A solar cleaning robot hangs on the upper edge of a sloping array by two rollers with upright axes. This fixed piece carries the bearings of one roller under its housing. 400 a year are needed.

Heights are from the glass plane, on the roller's axis:

- Housing: flat underside at +15, floor 13 mm thick, with a 34 mm bore on the axis and M5 threads 23.5 mm to either side.
- Bearings: two sealed 6001-2RS (12 × 28 × 8), outer faces at +20 and −20, outer rings standing still.
- Roller: turns round this piece with a 39 mm bore, from 0 down to a floor at −24, which has four 4 mm drain holes.
- Load: 170 N sideways, at −14.
- Bearings, shaft and a gear of up to 30 mm must go up into the housing with this piece as one unit.
- Rain and dust.

Between a 28 mm bearing and a 39 mm rotating bore there is room for only a thin wall. I make the body 36 mm outside. That leaves 4 mm round the lower bearing and 1.5 mm of air to the roller.

The piece is turned from 6061-T6 bar in two chuckings, with a 27.99 mm seat in each end for a light press. A 24 mm land between the seats sets the bearings 24 mm apart. Each seat runs 2 mm past its bearing, so the outer ring is fully supported.

A 58 mm flange, 5 mm thick, meets the housing, and a 33.96 mm spigot above it centres the axis. The load acts 29 mm below the joint, a moment of 4.9 N m, which the wide flange takes with about 85 N in each of two M5 screws. Their 5.5 mm holes clear the body.

The part in CadQuery (millimetres):

```python
"""Roller sleeve. z = 0 is the glass."""

import cadquery as cq

LIGHT_GRIP = 0.01
BREAK = 0.5  # lead-in chamfer
CLEAR = {3: 3.4, 4: 4.5, 5: 5.5, 6: 6.6, 8: 9, 10: 10.5}  # clearance holes
ROLLER_BEARING = (12, 28, 8)
HOUSING_BOTTOM = 15
SLEEVE_SPIGOT, SLEEVE_FLANGE, SLEEVE_FLANGE_T, SLEEVE_D, SLEEVE_LAND, SLEEVE_SCREW = 34, 58, 5, 36, 24, 23.5
ROLLER_SPREAD = 20
SLEEVE_LIP = 2
SIDES = {-1: "left", 1: "right"}

end, shoulder, bore = ROLLER_SPREAD + SLEEVE_LIP, ROLLER_SPREAD - ROLLER_BEARING[2], ROLLER_BEARING[1] - LIGHT_GRIP
sleeve = (
    cq.Workplane("XY", origin=(0, 0, -end))
    .circle(SLEEVE_D / 2)
    .extrude(end + HOUSING_BOTTOM - SLEEVE_FLANGE_T)
    .faces(">Z").workplane()
    .circle(SLEEVE_FLANGE / 2)
    .extrude(SLEEVE_FLANGE_T)
    .faces(">Z").workplane()
    .circle((SLEEVE_SPIGOT - 0.04) / 2)
    .extrude(end - HOUSING_BOTTOM)
    # bearing seats at both ends, with the land between them
    .faces(">Z").workplane()
    .cboreHole(SLEEVE_LAND, bore, end - shoulder)
    .faces("<Z").workplane()
    .circle(bore / 2)
    .cutBlind(-(end - shoulder))
)

# Free corners are chamfered: both ends, the land and the flange rim.
sleeve = sleeve.faces("<Z or >Z").edges().chamfer(BREAK)
sleeve = sleeve.edges("%CIRCLE").edges(cq.selectors.RadiusNthSelector(0)).chamfer(BREAK)
sleeve = sleeve.edges("%CIRCLE").edges(cq.selectors.RadiusNthSelector(-1)).chamfer(BREAK)

sleeve = (
    sleeve.faces(">Z")
    .workplane(origin=(0, 0, end))
    .pushPoints([(side * SLEEVE_SCREW, 0) for side in SIDES])
    .hole(CLEAR[5])
)

result = sleeve
```
